The quadcopter holds position indoors with a sensor that looks at the floor. Design its housing.

The sensor is 13 x 20 x 6 mm and weighs 3 g. Two round windows, 6.4 mm across, stand 1.4 mm out of its lower face, 4 mm ahead of and behind its middle. Its plug leaves upward.

You mount under the hub of a laminate floor, 4 mm thick, 32 mm wide and 34 mm long, with a 6 x 14 mm slot in the middle for the plug. Four holes for 2.2 mm thread-forming screws, driven from above, lie at ±7.5 mm across and ±13 mm along. The hub's underside is 38 mm above the ground; keep at least 25 mm free, because the aircraft lands on grass and gravel. Build rate is 300 a year.

The pod has to shield two lenses from gravel and hang no lower than 13 mm. It hangs 8 mm, which leaves 30 mm over the ground.

At 300 a year it is printed, in ASA for outdoor use, standing on its underside. Its flanks slope at about 45 degrees from a 16 mm wide bottom to 30.6 mm, so they print without support and slide off stones.

The sensor drops from above into a pocket 13.6 x 20.6 x 6.2 mm and is trapped under the hub. It would still rattle there, with 0.2 mm of play in height and 0.6 mm along and across, so double-sided tape, 0.1 mm thick, fixes it to the pocket's floor beside the slot. This slot, 8 x 16 mm in the 1.8 mm bottom, clears both windows, whose faces stay 0.5 mm inside the pod.

The four 1.8 mm pilot holes go 6.2 mm deep beside the pocket and stay closed below; 9.5 mm screws through the hub bite 5.5 mm. The pod is 52 mm long, and its ends rise 4 mm ahead of and behind the hub, flush with its top.

The part in FreeCAD (millimetres):

```python
"""Sensor pod. z = 0 is the underside of the cage floor."""

import FreeCAD as App
import Part
from FreeCAD import Vector

PILOT = 1.8
FLOOR_T = 4
FLOOR_HUB = (32, 34)
POD_SECTION = [(8, -8), (15.3, -1), (15.3, 0), (13.5, FLOOR_T)]
POD_L, POD_SCREWS, FLOW_SENSOR = 52, (7.5, 13), (13, 20, 6)


def quarters(x, y):
    return [(x, y), (-x, y), (-x, -y), (x, -y)]


def mirrored(half):
    """A line from its half at +x, and on through its mirror image."""
    return [*half, *((-x, y) for x, y in reversed(half) if x)]


def box_on(length, width, height, z):
    """A box centred on the z axis, with its underside at z."""
    return Part.makeBox(length, width, height, Vector(-length / 2, -width / 2, z))


def slot(length, width, depth):
    """A slot along y, from z = 0 down."""
    r = width / 2
    y = length / 2 - r
    outline = Part.Wire([
        Part.LineSegment(Vector(r, -y, 0), Vector(r, y, 0)).toShape(),
        Part.Arc(Vector(r, y, 0), Vector(0, y + r, 0), Vector(-r, y, 0)).toShape(),
        Part.LineSegment(Vector(-r, y, 0), Vector(-r, -y, 0)).toShape(),
        Part.Arc(Vector(-r, -y, 0), Vector(0, -y - r, 0), Vector(r, -y, 0)).toShape(),
    ])
    return Part.Face(outline).extrude(Vector(0, 0, -depth))


points = [Vector(x, -POD_L / 2, z) for x, z in mirrored(POD_SECTION)]
section = Part.Face(Part.makePolygon([*points, points[0]]))
pod = section.extrude(Vector(0, POD_L, 0))

end_edges = [e for e in pod.Edges if abs(abs(e.CenterOfMass.y) - POD_L / 2) < 1e-4]
pod = pod.makeChamfer(0.6, end_edges)

pod = pod.cut(box_on(40, FLOOR_HUB[1] + 5, 10, 0))
sensor_depth = FLOW_SENSOR[2] + 0.2
pod = pod.cut(box_on(FLOW_SENSOR[0] + 0.6, FLOW_SENSOR[1] + 0.6, sensor_depth, -sensor_depth))
pod = pod.cut(slot(16, 8, 10))
for x, y in quarters(*POD_SCREWS):
    pod = pod.cut(Part.makeCylinder(PILOT / 2, 6.2, Vector(x, y, 0), Vector(0, 0, -1)))

result = pod.removeSplitter()
Part.show(result)
```
